- Stops and insulates nine pins in a metal shell; datum is its front face, key on +X.
- Centres: size 4 (-0.8, 0); size 8 (7.9, ±8.7); size 12 (12, 0), (-1, ±10.8), (-8.7, ±7.7), (-12, 0).
- By size 4/8/12: pins 5.72/3.61/2.39 mm; collars 9/6.7/4.5 mm, front face at 2 mm.
- Finger cones of a PPSU insert enter from behind, to be welded on round each cavity: tips at 3.9 mm, 10.8/8/5.8 mm across, spreading 0.3 mm per side; roots 12/9/7 mm. Its plate lies at 12.9 mm; its 2.3 mm pegs, 2 mm long, at (3.8, ±14.3).
- Shell: shoulder at 0, 32.6 mm inside; bore 34.5 mm, widening 1° per side; key 8 mm wide, 8 mm high, inner radius 16.5 mm.
- Rubber seal bonded in front.
- Unmating pulls the pins forward, 150 N in all.
- 1,500 V; -55 to 125 °C; 50,000 a year.

It is injection moulded in PPSU, the insert's own material, so the two weld. All pockets open to the rear and step down to the front, so straight core pins form them.

A 2 mm floor stops the collars, with holes 0.2 mm over the pins. The pockets are 12.2, 9.2 and 7.2 mm at the mouth, which leaves at least 0.2 mm round the tips of the spread fingers. Larger pockets would cost insulation: the wall is already down to 0.94 mm between a size 8 and a size 12 cavity, and 0.88 mm from a size 8 cavity to the outside.

Eight blind cores of 2.4 mm even out the thick places, and two of them take the pegs. The outside starts at 34.2 mm and follows the shell's 1° taper. The keyway is 8.2 mm wide. A flat 0.5 mm deep opposite it keeps the gate's stub clear of the bore.

The model, in CadQuery:

```python
"""Front insulator."""

from math import radians, sqrt, tan
import cadquery as cq

DRAFT = 1
BREAK = 0.3
SLOPE = tan(radians(DRAFT))
CONTACTS = {
    4: dict(pin=5.72),
    8: dict(pin=3.61),
    12: dict(pin=2.39),
}
COLLAR_H = 1.5
LATCHES = {
    4: dict(pocket=12.2),
    8: dict(pocket=9.2),
    12: dict(pocket=7.2),
}
CAVITIES = {
    4: [(-0.8, 0)],
    8: [(7.9, 8.7), (7.9, -8.7)],
    12: [(12, 0), (-1, 10.8), (-8.7, 7.7), (-12, 0), (-8.7, -7.7), (-1, -10.8)],
}
GUIDE_R, GUIDE_W, GUIDE_H = 16.5, 8, 8  # the key that sets the insulator, curved and too wide to pass its gate flat
INSULATOR_D = 34.2
STOP_T = 2
GATE_FLAT = 0.5
CONE_L = 9
PLAY = 0.2
END_PLAY = 0.4
WELD_H = 0.15
INSULATOR_H = STOP_T + COLLAR_H + END_PLAY + CONE_L - WELD_H
PLATE_D = INSULATOR_D + 2 * INSULATOR_H * SLOPE
CORE_D = 2.4
INSULATOR_CORE_H = 10
INSULATOR_CORES = [(13.8, 5.5), (3.8, 14.3), (-6.2, 13.2), (-14, 5.4)]


def turned(*points):
    """A solid of revolution about Z from (radius, height) points."""
    return cq.Workplane("XZ").polyline(points).close().revolve(360, (0, 0, 0), (0, 1, 0))


def mirrored(places, z=0):
    return [(x, side * y, z) for x, y in places for side in (1, -1)]


def placed(body, places):
    """Copies of a body at the given points."""
    return cq.Workplane("XY").pushPoints(places).eachpoint(lambda loc: body.val().moved(loc))


def make_pocket(size):
    """Room for one cone of fingers; its floor stops the pin's collar."""
    hole, mouth = (CONTACTS[size]["pin"] + PLAY) / 2, LATCHES[size]["pocket"] / 2
    return turned((0, 0), (hole, 0), (hole + STOP_T * SLOPE, STOP_T - BREAK), (hole + BREAK, STOP_T), (mouth - PLAY / 2, STOP_T),
                  (mouth, INSULATOR_H), (0, INSULATOR_H))


def make_core(depth):
    return turned((0, -depth), (CORE_D / 2 - depth * SLOPE, -depth), (CORE_D / 2, 0), (0, 0))


insulator = (
    turned((0, 0), (INSULATOR_D / 2, 0), (PLATE_D / 2, INSULATOR_H), (0, INSULATOR_H))
    .faces("<Z").edges().chamfer(BREAK)
)
gate_plane = cq.Plane(origin=(GATE_FLAT - INSULATOR_D / 2, 0, 0), xDir=(0, 1, 0), normal=(1, 0, SLOPE))
insulator = insulator.intersect(
    cq.Workplane(gate_plane).rect(3 * INSULATOR_D, 3 * INSULATOR_D).extrude(2 * INSULATOR_D)
)

core = make_core(INSULATOR_CORE_H)
insulator = insulator.cut(placed(core, mirrored(INSULATOR_CORES, INSULATOR_H)))
for size, places in CAVITIES.items():
    insulator = insulator.cut(placed(make_pocket(size), places))

# keyway
key_r, key_y = GUIDE_R - PLAY / 2, (GUIDE_W + PLAY) / 2
key_x = sqrt(key_r**2 - key_y**2)
keyway = (
    cq.Workplane("XY")
    .moveTo(key_x, -key_y)
    .lineTo(GUIDE_R + 2, -key_y)
    .lineTo(GUIDE_R + 2, key_y)
    .lineTo(key_x, key_y)
    .threePointArc((key_r, 0), (key_x, -key_y))
    .close()
    .extrude(GUIDE_H + 0.5, taper=DRAFT)
)

result = insulator.cut(keyway)
```
